- Fastens a moulded fuse block on a transformer core. Datum: centre of the core's top, which is 95.25 x 40 mm (x, y) of steel sheets on edge and can be welded.
- The block has six round feet that reach the core, 6.6 mm thick near their tips, at x = ±31.8 mm and y = 0 and ±19.05 mm.
- At the centre its pad rests 1.52 mm above the core, with a hole for an M4 stud.
- The pad also has an opening, x = ±2.05 mm, y = 5.0 to 7.95 mm, for something that lets the block on one way round only.
- Loads: 2.8 N m about the vertical, as terminals are tightened, and 120 N up on the stud.
- 20,000 a year.

The pad's height fixes the plate at 1.52 mm. DC01 is cheap, welds well and bends sharply enough for the key.

The plate is 78 x 30 mm. That leaves 8.6 mm of core beyond each end for a weld bead, and clears the four outer feet by 0.7 mm. The two middle feet stand in slots 7.7 mm long and 6.9 mm wide. The slots are close across, so they take the torque as 2.8/0.0636 = 44 N each, and loose lengthwise, so moulding tolerance does no harm.

An M4 stud is pressed into the centre hole. Behind it a 3.2 mm tongue, freed by a 1.6 mm gap on each side, is bent up to 9.6 mm above the core. It enters the pad's opening only when the block faces the right way.

The model, in FreeCAD:

```python
"""Bracket. The stud holds the fuse block down, two of its feet in the slots take the torque as its terminals are tightened, and the key lets it on one way only."""

import math

import FreeCAD as App
import Part
from FreeCAD import Vector

PLATE_T = 1.52
BRACKET_W = 78
BRACKET_D = 30
STUD_D = 4
FOOT_SLOT_L, FOOT_SLOT_W = 7.7, 6.9
KEY_W, KEY_Y, KEY_R, KEY_FLAT, KEY_RELIEF = 3.2, 5.3, 0.8, 7.3, 1.6
CLAMP_X = 31.8

key_x = KEY_W / 2
notch_x = key_x + KEY_RELIEF
relief_x = (KEY_W + KEY_RELIEF) / 2
relief_y = KEY_Y - KEY_RELIEF / 2
bend_r = KEY_R + PLATE_T
key_top = bend_r + KEY_FLAT


def prism(edges, direction):
    """Extrude the face inside a closed run of edges."""
    wire = Part.Wire([e.toShape() for e in edges])
    return Part.Face(wire).extrude(direction)


# The key, bent up from the plate
c45 = math.sqrt(0.5)
k1 = Vector(-key_x, 0, 0)
k2 = Vector(-key_x, KEY_Y, 0)
k3 = Vector(-key_x, KEY_Y + bend_r, bend_r)
k4 = Vector(-key_x, KEY_Y + bend_r, key_top)
k5 = Vector(-key_x, KEY_Y + KEY_R, key_top)
k6 = Vector(-key_x, KEY_Y + KEY_R, bend_r)
k7 = Vector(-key_x, KEY_Y, PLATE_T)
k8 = Vector(-key_x, 0, PLATE_T)
outer_mid = Vector(-key_x, KEY_Y + bend_r * c45, bend_r - bend_r * c45)
inner_mid = Vector(-key_x, KEY_Y + KEY_R * c45, bend_r - KEY_R * c45)
key = prism(
    [
        Part.LineSegment(k1, k2),
        Part.Arc(k2, outer_mid, k3),
        Part.LineSegment(k3, k4),
        Part.LineSegment(k4, k5),
        Part.LineSegment(k5, k6),
        Part.Arc(k6, inner_mid, k7),
        Part.LineSegment(k7, k8),
        Part.LineSegment(k8, k1),
    ],
    Vector(KEY_W, 0, 0),
)

bracket = Part.makeBox(
    BRACKET_W, BRACKET_D, PLATE_T, Vector(-BRACKET_W / 2, -BRACKET_D / 2, 0)
)

# Notch around the key, with round reliefs beside the bend
n1 = Vector(-notch_x, BRACKET_D, 0)
n2 = Vector(-notch_x, KEY_Y, 0)
n3 = Vector(-key_x, KEY_Y, 0)
n4 = Vector(key_x, KEY_Y, 0)
n5 = Vector(notch_x, KEY_Y, 0)
n6 = Vector(notch_x, BRACKET_D, 0)
notch = prism(
    [
        Part.LineSegment(n1, n2),
        Part.Arc(n2, Vector(-relief_x, relief_y, 0), n3),
        Part.LineSegment(n3, n4),
        Part.Arc(n4, Vector(relief_x, relief_y, 0), n5),
        Part.LineSegment(n5, n6),
        Part.LineSegment(n6, n1),
    ],
    Vector(0, 0, PLATE_T),
)
bracket = bracket.cut(notch)

# Foot slots
slot_x = (FOOT_SLOT_L - FOOT_SLOT_W) / 2
slot_r = FOOT_SLOT_W / 2
s1 = Vector(-slot_x, -slot_r, 0)
s2 = Vector(slot_x, -slot_r, 0)
s3 = Vector(slot_x, slot_r, 0)
s4 = Vector(-slot_x, slot_r, 0)
slot = prism(
    [
        Part.LineSegment(s1, s2),
        Part.Arc(s2, Vector(FOOT_SLOT_L / 2, 0, 0), s3),
        Part.LineSegment(s3, s4),
        Part.Arc(s4, Vector(-FOOT_SLOT_L / 2, 0, 0), s1),
    ],
    Vector(0, 0, PLATE_T),
)
for x in (-CLAMP_X, CLAMP_X):
    bracket = bracket.cut(slot.translated(Vector(x, 0, 0)))

bracket = bracket.fuse(key)

# Stud hole
bracket = bracket.cut(Part.makeCylinder(STUD_D / 2, PLATE_T))

result = bracket.removeSplitter()
Part.show(result)
```
